Behind the edge of an OLED monitor we need a part that guards the panel's rim and holds the rear cover without visible fasteners. Origin: middle of the glass, z to the rear, mm.

Panel: 600 x 342, z 0 to 2.5. Steel backplate: 601 x 343, z 3.5 to 4.5, with ten M3 standoffs, 4.2 thick, tops at z 11.5, at (±115, ±166), (±285, ±166) and (±295, 0).

Cover: 606.4 x 348.4 inside. Its long walls have pockets 14 wide, z 4.4 to 7.4, at x ±50, ±145 and ±260, 1.1 deep in the upper wall and right through the lower one. At (±294, 21) it has springy loops, 1.4 thick in y, with windows 8 wide in x, z 10.4 to 13.4. It is pushed on from behind.

Users grip the head by its edges, with up to 60 N. The inside varies by 30 K. Use the same M3 x 6 screws as for the boards; no tip may come within 4 of the panel. Yearly need: 40,000.

The part is a ring, 605.4 x 347.4, which leaves 0.5 to the cover all round. A wall 1.5 thick stands round the panel's edge with about 1 of air. A ledge, 14 wide and 3 thick, lies on the backplate.

Fourteen barbs hold the cover: twelve on the long sides and two on short posts for the loops. They slope towards the rear, so the cover rides over them, and are flat in front, so it can't come back. The outer ones stand out 1.3 and bite 0.8.

A screw straight through the ledge would end too near the glass. Bosses 9 high fit over the standoffs and leave 5 between screw tip and panel.

Plastic grows more than steel: 330 x 0.000058 x 30 K = 0.6 at the corners, plus moulding scatter. The boss holes are slots that point to the middle, with 1 of room each way.

I mould it in flame-retardant PC-ABS. The ring is limp, and the ten screws draw it flat.

The model, in FreeCAD:

```python
"""Rim frame."""

import FreeCAD as App
import Part
from FreeCAD import Vector
from math import atan2, degrees, radians, tan

CORNER = 5
WALL = 2.2
PANEL_T = 2.5
TAPE_T = 1
BACK_T = 1
BACK_Z = PANEL_T + TAPE_T
FRAME_W, FRAME_H, FRAME_WALL, LEDGE_W, LEDGE_T = 605.4, 347.4, 1.5, 14, 3
LEDGE_Z, FRAME_BOSS_H, FRAME_FLOAT = BACK_Z + BACK_T, 9, 1  # tall bosses keep the screws' tips 5 from the panel
FRAME_SCREWS = [(x, y) for x in (-285, -115, 115, 285) for y in (-166, 166)] + [(-295, 0), (295, 0)]
CATCH_W = 12
CATCH_OUT = 1.3
SIDE_CATCH_W, SIDE_CATCH_X, SIDE_CATCH_Y, SIDE_CATCH_Z = 6, 294, 20, 10.5
STANDOFF_H = 8

Z_AXIS = Vector(0, 0, 1)


def rounded(width, height, radius):
    """Arc centres, counterclockwise from the +x +y corner, and the radius."""
    x, y = width / 2 - radius, height / 2 - radius
    return [(x, y), (-x, y), (-x, -y), (x, -y)], radius


def loop(centres, radius, z):
    """A closed wire of equal arcs about the centres, joined by tangent lines."""
    turn = 360 / len(centres)
    start = 90 - turn
    arcs = [
        Part.makeCircle(radius, Vector(x, y, z), Z_AXIS, start + i * turn, start + (i + 1) * turn)
        for i, (x, y) in enumerate(centres)
    ]
    edges = []
    for arc, following in zip(arcs, arcs[1:] + arcs[:1]):
        edges.append(arc)
        edges.append(
            Part.makeLine(arc.valueAt(arc.LastParameter), following.valueAt(following.FirstParameter))
        )
    return Part.Wire(edges)


def prism(profile, height, taper=0):
    """Extrude from the ledge's underside; a positive taper narrows."""
    centres, radius = profile
    base = loop(centres, radius, LEDGE_Z)
    if taper == 0:
        return Part.Face(base).extrude(Vector(0, 0, height))
    end = loop(centres, radius - abs(height) * tan(radians(taper)), LEDGE_Z + height)
    return Part.makeLoft([base, end], True, True)


def barb(width):
    """A catch at the origin that points to +y."""
    points = [(-WALL, 0), (CATCH_OUT, 0), (CATCH_OUT, 0.8), (0, LEDGE_T), (-WALL, LEDGE_T)]
    wire = Part.makePolygon([Vector(-width / 2, y, z) for y, z in points + points[:1]])
    return Part.Face(wire).extrude(Vector(width, 0, 0))


def screw_slots(width, height):
    """Slots towards the middle take up shrinkage and heat."""
    slots = []
    for x, y in FRAME_SCREWS:
        slot = prism(([(FRAME_FLOAT, 0), (-FRAME_FLOAT, 0)], width / 2), height, taper=1)
        slot.rotate(Vector(0, 0, 0), Z_AXIS, degrees(atan2(y, x)))
        slot.translate(Vector(x, y, 0))
        slots.append(slot)
    return slots


CATCHES = (-260, -145, -50, 50, 145, 260)
SIDE_CATCHES = (-SIDE_CATCH_X, SIDE_CATCH_X)

outline = rounded(FRAME_W, FRAME_H, CORNER - WALL - 0.2)
recess = rounded(FRAME_W - 2 * FRAME_WALL - 0.2, FRAME_H - 2 * FRAME_WALL - 0.2, 1)
opening = rounded(FRAME_W - 2 * LEDGE_W, FRAME_H - 2 * LEDGE_W, 3)

frame = (
    prism(outline, LEDGE_T)
    .fuse(prism(outline, -LEDGE_Z, taper=0.5))
    .cut(prism(recess, -LEDGE_Z, taper=-1))
    .cut(prism(opening, LEDGE_T))
)

# posts for the side barbs, with a window under each barb
posts = [
    Part.makeBox(
        SIDE_CATCH_W, WALL, SIDE_CATCH_Z - LEDGE_Z,
        Vector(x - SIDE_CATCH_W / 2, SIDE_CATCH_Y - WALL, LEDGE_Z),
    )
    for x in SIDE_CATCHES
]
windows = [
    Part.makeBox(
        SIDE_CATCH_W + 0.4, CATCH_OUT + 0.1, LEDGE_T,
        Vector(x - (SIDE_CATCH_W + 0.4) / 2, SIDE_CATCH_Y, LEDGE_Z),
    )
    for x in SIDE_CATCHES
]
frame = frame.fuse(posts).cut(windows)

barbs = []
for x in CATCHES:
    catch = barb(CATCH_W)
    catch.translate(Vector(x, FRAME_H / 2, LEDGE_Z))
    opposite = catch.copy()
    opposite.rotate(Vector(0, 0, 0), Z_AXIS, 180)
    barbs += [catch, opposite]
for x in SIDE_CATCHES:
    catch = barb(SIDE_CATCH_W)
    catch.translate(Vector(x, SIDE_CATCH_Y, SIDE_CATCH_Z))
    barbs.append(catch)
frame = frame.fuse(barbs).removeSplitter()

frame = (
    frame.fuse(screw_slots(8.7, FRAME_BOSS_H))
    .cut(screw_slots(3.7, FRAME_BOSS_H))
    .cut(screw_slots(5.2, STANDOFF_H - BACK_T))
)

result = frame.removeSplitter()
Part.show(result)
```
